- Carries a hanging 2.9 kg servo motor under a gear housing and lets it slide to tension a toothed belt.
- Datum: motor axis. The driven pulley lies 62 mm away toward -x.
- Motor: 80 mm square, pilot Ø70 × 2.5 mm, four clearance holes for M5 on Ø90 at 45°, flange 8 mm thick. Its screws come from the motor's side.
- Housing: flat underside with M6 threads at x = ±20, y = ±49. Its face lies 5 mm above the motor's flange.
- A wall of the housing stands at x = -43.
- Slide: about 3 mm in all, along x.
- Belt pull 283 N at peak; motor torque 7.2 N m at peak.
- Dry, enclosed room. 3,000 a year.

This is a flat link between two bolt patterns, so I laser cut it from 5 mm S235, tap it in a jig and zinc plate it. The thickness fills the given gap, and an M5 × 12 screw reaches 4 mm into the thread after the motor's 8 mm flange.

A Ø70.3 hole locates the pilot. The four M6 holes become slots 6.6 mm wide along x, with 3 mm of travel, so the motor moves straight away from the driven pulley. Friction holds the setting. Each screw takes 283/4 = 71 N of the belt's pull and, 53 mm from the motor's axis, 7200/(4 × 53) = 34 N from its torque. Together that is 105 N at most, and 105/0.15 gives about 0.7 kN of clamping per screw, which is little for an M6.

The outline wraps the eight holes with radii of 8 and 9 mm. It reaches 39.8 mm toward the wall, and 41.3 mm at the end of the slide, so it stays clear of the wall at 43 mm.

The model, in build123d:

```python
"""Axis 1 motor plate.

The origin is on the driven pulley's axis, so the motor's axis is at x = 62.2; z = 0 is the face that lies on the motor's flange.
"""

import math
from itertools import pairwise
from typing import NamedTuple
from build123d import *

PITCH = {2.5: 0.45, 3: 0.5, 4: 0.7, 5: 0.8, 6: 1, 8: 1.25, 10: 1.5, 12: 1.75}
CLEARANCE = {2.5: 2.9, 3: 3.4, 4: 4.5, 5: 5.5, 6: 6.6, 8: 9, 12: 13.5}
SIDES = (-1, 1)


def polar(radius, angle, centre=(0, 0)):
    return centre[0] + radius * math.cos(math.radians(angle)), centre[1] + radius * math.sin(math.radians(angle))


def bolt_circle(diameter, count, start=0, centre=(0, 0)):
    return [polar(diameter / 2, start + 360 * k / count, centre) for k in range(count)]


def four(u, v, centre=(0, 0)):
    return [(centre[0] + a * u, centre[1] + b * v) for a, b in ((1, 1), (-1, 1), (-1, -1), (1, -1))]


class Bolts(NamedTuple):
    """A set of screws and the holes that they take."""
    way: str  # from the tapped face toward the heads
    level: float  # of the tapped face
    spots: list  # the other two coordinates, in the order x, y, z
    d: float
    length: float
    grip: float = 0  # thickness under the head
    through: float = 0  # thickness of the tapped wall, if the holes pass it
    standard: str = "ISO4762"

    def at(self, height):
        return self.level + (height if self.way[0] == "+" else -height)

    @property
    def thread(self):
        return self.through or self.length - self.grip + 2 * PITCH[self.d]

    @property
    def drilled(self):
        return self.thread + 2 * PITCH[self.d]


class Motor(NamedTuple):
    """AC servo motor with brake and encoder: the flange is z = 0, and the shaft points to +z."""
    watts: int
    frame: float
    corners: float
    pilot: float
    circle: float
    screw: float
    flange: float
    stator: float
    brake: float
    encoder: float
    shaft: float
    shaft_length: float
    key: tuple  # width, length (DIN 6885)
    end_screw: float
    washer: tuple  # diameter, thickness
    plug: str
    grams: tuple  # stator, rotor, brake, encoder


LARGE = Motor(750, 80, 104, 70, 90, 5, 8, 56, 28, 20, 14, 30, (5, 16), 5, (20, 2), "Mini-Fit 2x3", (1700, 550, 520, 130))


def motor_screws(motor, way, level, length, centre=(0, 0), through=0):
    return Bolts(way, level, bolt_circle(motor.circle, 4, 45, centre), motor.screw, length, motor.flange, through)


class Toothing(NamedTuple):
    """The section of an HTD belt, and the rim of its pulleys."""
    pitch: float
    width: float
    back: float  # outside the cords
    land: float  # inside them
    tooth: tuple  # half of one: along the belt, depth
    groove: tuple  # width, depth
    face: float  # between the flanges
    flange: tuple  # thickness, rise

    @property
    def pulley_width(self):
        return self.face + 2 * self.flange[0]

    def radius(self, teeth):
        return teeth * self.pitch / (2 * math.pi)


class Belt(NamedTuple):
    toothing: Toothing
    teeth: int
    driven: int  # teeth of the reducer's pulley
    driving: int  # and of the motor's

    @property
    def span(self):
        free = self.toothing.pitch * (self.teeth - (self.driven + self.driving) / 2)
        return (free + math.sqrt(free**2 - 8 * self.toothing.radius(self.driven - self.driving) ** 2)) / 4


HTD5 = Toothing(5, 15, 1.2, 0.57, ((0.6, 1.9), (1.2, 1.4), (1.5, 0)), (3.3, 2.2), 17, (1, 2))
BELT1 = Belt(HTD5, 61, 40, 32)
SLOT_TRAVEL = 3  # of a motor's plate
MOTOR1_AT = (BELT1.span, 0)
MOTOR1_FACE = 126
MOTOR1_PLATE = 5
MOTOR1_SCREWS = motor_screws(LARGE, "-Z", MOTOR1_FACE, 12, MOTOR1_AT, MOTOR1_PLATE)
PLATE1_SCREWS = Bolts("-Z", MOTOR1_FACE + MOTOR1_PLATE, four(20, 49, MOTOR1_AT), 6, 16, MOTOR1_PLATE)
FAR = 600  # beyond every piece


def spot(axis, level, u=0, v=0):
    """The point at that level along the axis; u and v are the other two coordinates, in the order x, y, z."""
    return Vector({"X": (level, u, v), "Y": (u, level, v), "Z": (u, v, level)}[axis[-1]])


def arcs_round(circles, inset=0):
    """The arcs (start, middle, end) of a belt that runs anticlockwise round circles (u, v, radius); a negative radius is a hollow."""
    circles = [(u, v, r - inset) for u, v, r in circles]
    normals = [math.degrees(math.atan2(b[1] - a[1], b[0] - a[0]) - math.acos((a[2] - b[2]) / math.dist(a[:2], b[:2]))) for a, b in pairwise(circles + circles[:1])]
    arcs = []
    for k, (u, v, r) in enumerate(circles):
        sweep = (normals[k] - normals[k - 1]) % math.copysign(360, r)
        arcs.append([polar(r, normals[k - 1] + sweep * share, (u, v)) for share in (0, 0.5, 1)])
    return arcs


def arcs_at(corners):
    """The same for a polygon of corners (u, v) or (u, v, fillet); a sharp corner gives one point."""
    arcs = []
    for k, corner in enumerate(corners):
        if len(corner) == 2:
            arcs.append([corner])
            continue
        here = Vector(corner[:2])
        back, ahead = ((Vector(other[:2]) - here).normalized() for other in (corners[k - 1], corners[(k + 1) % len(corners)]))
        half = math.acos(back.dot(ahead)) / 2
        run, rise = corner[2] / math.tan(half), corner[2] / math.sin(half) - corner[2]
        arcs.append([(p.X, p.Y) for p in (here + back * run, here + (back + ahead).normalized() * rise, here + ahead * run)])
    return arcs


def outline(arcs, place):
    """The closed wire of these arcs and the lines between them; place(u, v) gives each point in space."""
    arcs = [[place(*point) for point in arc] for arc in arcs]
    edges = []
    for arc, following in pairwise(arcs + arcs[:1]):
        if len(arc) == 3:
            edges.append(Edge.make_three_point_arc(*arc))
        edges.append(Edge.make_line(arc[-1], following[0]))
    return Wire(edges)


def slab(axis, circles, *levels):
    """The outline round the circles, drawn along the axis through levels; (level, inset) gives draft and bevels."""
    levels = [level if isinstance(level, tuple) else (level, 0) for level in levels]
    wires = [outline(arcs_round(circles, inset), lambda u, v: spot(axis, level, u, v)) for level, inset in levels]
    if len({inset for _, inset in levels}) == 1:
        return Solid.extrude(Face(wires[0]), spot(axis, levels[-1][0] - levels[0][0]))
    return Solid.make_loft(wires, ruled=True)


def revolved(axis, corners, centre=(0, 0)):
    """The closed profile of corners (radius, level) or (radius, level, fillet), turned about the axis."""
    profile = outline(arcs_at(corners), lambda r, level: spot(axis, level, centre[0] + r, centre[1]))
    return Solid.revolve(Face(profile), 360, Axis(spot(axis, 0, *centre), spot(axis, 1)))


def turned(axis, corners, centre=(0, 0)):
    """The same, solid down to the axis."""
    return revolved(axis, [(0, corners[0][1]), *corners, (0, corners[-1][1])], centre)


def rod(axis, diameter, start, end, centre=(0, 0)):
    return turned(axis, [(diameter / 2, start), (diameter / 2, end)], centre)


def cut(*tools):
    """Takes solids and lists of solids away from the part that is being built."""
    for tool in tools:
        add(tool, mode=Mode.SUBTRACT, clean=False)


def holes(spots, diameter, low=-FAR, high=FAR):
    return [rod("Z", diameter, low, high, at) for at in spots]


def sheet(arcs, thick, *openings):
    with BuildPart() as plate:
        extrude(Face(outline(arcs, Vector)), thick, dir=(0, 0, 1))
        cut(*openings)
    return plate.part


def slots(bolts, angle):
    """The motor slides along these to tighten its belt."""
    return [slab("Z", [(*polar(side * SLOT_TRAVEL / 2, angle, at), CLEARANCE[bolts.d] / 2) for side in SIDES], -1, FAR) for at in bolts.spots]


corners = [(*at, bolts.d + 3) for bolts in (MOTOR1_SCREWS, PLATE1_SCREWS) for at in bolts.spots]
edge = sorted(corners, key=lambda corner: math.atan2(corner[1], corner[0] - MOTOR1_AT[0]))

result = sheet(arcs_round(edge), MOTOR1_PLATE, holes([MOTOR1_AT], LARGE.pilot + 0.3), holes(MOTOR1_SCREWS.spots, MOTOR1_SCREWS.d), slots(PLATE1_SCREWS, 0))
```
